Design the first reduction gear of a greased servo train: it takes 2.4 mN m at stall, and up to 10,800 rpm without load, from a brass pinion and hands it on at about a fifth of the speed. It turns on a fixed 1.2 mm steel pin, and with the lower thrust face as zero, the brass pinion (8 teeth, module 0.3, shift +0.5) spans -0.2 to 1.8 mm at 7.35 mm from the pin, while on the opposite side a nylon wheel (41 teeth, module 0.3, shift -0.2) spans 1.3 to 2.4 at 8.0 mm. A 3.0 mm pad with its face at -0.05 supports it from below, the next gear on the pin starts at 2.8, and a 3.0 mm steel collar stands on the nylon wheel's axis, up to 1.2 mm high. Volume is 200,000 a year.

Acetal runs well against both brass and nylon and hardly swells in damp air, so this is a precision injection moulding with wheel and pinion in one piece. At module 0.3, 7.35 mm and 8 teeth call for 41 on the wheel, a ratio of 5.1. On the other side, 12 teeth against 41 give 7.95 mm, and the profile shifts take up most of the rest.

The wheel is 0.9 mm thick, which keeps it 0.4 mm under the nylon wheel, and its 12.7 mm diameter passes the steel collar with 0.17 mm to spare. The pinion's teeth stop 0.2 mm short of the top, where a smooth ring takes the thrust, so tooth ends never rub on the gear above. Overall height is 2.75 mm, for 0.05 mm of play at each end. The bore has 0.06 mm of clearance and a lead-in. The gate sits in a 0.3 mm well beyond the 3 mm pad, so its stub can't touch.

The part in CadQuery (millimetres):

```python
"""First gear."""

from math import acos, cos, pi, radians, sin, tan
import cadquery as cq

LEAD_IN, CLEAR = 0.2, 0.1


class Teeth:
    def __init__(self, count, module, shift, addendum=1.0, dedendum=1.25):
        self.count = count
        self.module = module
        self.shift = shift
        self.addendum = addendum
        self.dedendum = dedendum


FIRST_WHEEL = Teeth(41, 0.3, -0.5, 1.1)
FIRST_PINION = Teeth(12, 0.3, 0.3)
PRESSURE_ANGLE, THINNING, TIP_LAND = 20, 0.02, 0.25
FIRST_FACE = 0.9
SECOND_FACE = 1.1
WHEEL_GAP = 0.4
END_PLAY = 0.05
THRUST_H = 0.2
FIRST_Z = 0.0
SECOND_Z = FIRST_Z + FIRST_FACE + WHEEL_GAP
THIRD_Z = SECOND_Z + SECOND_FACE + WHEEL_GAP
GATE_D = 0.8
GATE_WELL_D = 1.4
GATE_WELL_DEEP = 0.3
GATE_STUB = 0.2
GATE_X = 2.3
BORE_PLAY = 0.06
PIN_D = 1.2


def polar(r, angle):
    return r * cos(angle), r * sin(angle)


def funnel(d, size=LEAD_IN):
    """The lead-in of a hole of diameter d that runs up from z = 0."""
    return cq.Workplane(obj=cq.Solid.makeCone(d / 2 + size, d / 2, size))


def half_tooth(gear, r):
    """Half the angle that a tooth spans at the radius r."""
    alpha = radians(PRESSURE_ANGLE)
    roll = acos(min(base_radius(gear) / r, 1))
    return (pi / 2 + 2 * gear.shift * tan(alpha) - THINNING / gear.module) / gear.count + tan(alpha) - alpha - tan(roll) + roll


def base_radius(gear):
    return gear.module * gear.count / 2 * cos(radians(PRESSURE_ANGLE))


def root_radius(gear):
    return gear.module * (gear.count / 2 + gear.shift - gear.dedendum)


def outside_radius(gear):
    """Shortened where the tooth would run to a point."""
    r = gear.module * (gear.count / 2 + gear.shift + gear.addendum)
    while 2 * r * half_tooth(gear, r) < TIP_LAND * gear.module:
        r -= 0.005
    return r


def foot_radius(gear):
    """Where a flank runs smoothly into the full round of the root."""
    r = root_radius(gear)
    while True:
        gap, roll = pi / gear.count - half_tooth(gear, r), acos(min(base_radius(gear) / r, 1))
        if r * cos(gap) - r * sin(gap) * tan(pi / 4 - (gap + roll) / 2) >= root_radius(gear):
            return r
        r += 0.002


def toothed(gear, tooth_at, z=0):
    """An involute spur outline, radial under the base circle and never undercut; one tooth points to the angle tooth_at."""
    tip, root, foot, pitch = outside_radius(gear), root_radius(gear), foot_radius(gear), 2 * pi / gear.count
    flank = [(r, half_tooth(gear, r)) for r in (foot + (tip - foot) * f for f in (0, 0.1, 0.2, 0.35, 0.55, 0.75, 1))]
    at_foot, at_tip = flank[0][1], flank[-1][1]
    plan = cq.Workplane("XY", origin=(0, 0, z)).moveTo(*polar(foot, radians(tooth_at) - at_foot))
    for a in (radians(tooth_at) + k * pitch for k in range(gear.count)):
        plan = (
            plan.spline([polar(r, a - half) for r, half in flank[1:]], includeCurrent=True)
            .threePointArc(polar(tip, a), polar(tip, a + at_tip))
            .spline([polar(r, a + half) for r, half in flank[-2::-1]], includeCurrent=True)
            .threePointArc(polar(root, a + pitch / 2), polar(foot, a + pitch - at_foot))
        )
    return plan.close()


def gap_at(gear, angle):
    return angle + 180 / gear.count


def gate_well(x):
    """A dimple in a gear's underside; the stub of the torn gate stays inside it."""
    stub = (
        cq.Workplane("XY", origin=(x, 0, GATE_WELL_DEEP))
        .circle(GATE_D / 2)
        .extrude(-GATE_STUB)
    )
    return cq.Workplane("XY", origin=(x, 0, 0)).circle(GATE_WELL_D / 2).extrude(GATE_WELL_DEEP).cut(stub)


wheel = FIRST_WHEEL
face = FIRST_FACE
wheel_toward = 0
pinion = FIRST_PINION
height = THIRD_Z - END_PLAY - FIRST_Z
pinion_toward = 180
shaft = PIN_D
thrust = THRUST_H

result = (
    toothed(wheel, gap_at(wheel, wheel_toward))
    .extrude(face)
    .union(toothed(pinion, pinion_toward, face).extrude(height - thrust - face))
    .union(cq.Workplane("XY").circle(root_radius(pinion) - CLEAR).extrude(height))
    .cut(cq.Workplane("XY").circle((shaft + BORE_PLAY) / 2).extrude(height))
    .cut(funnel(shaft + BORE_PLAY))
    .cut(gate_well(GATE_X))
)
```
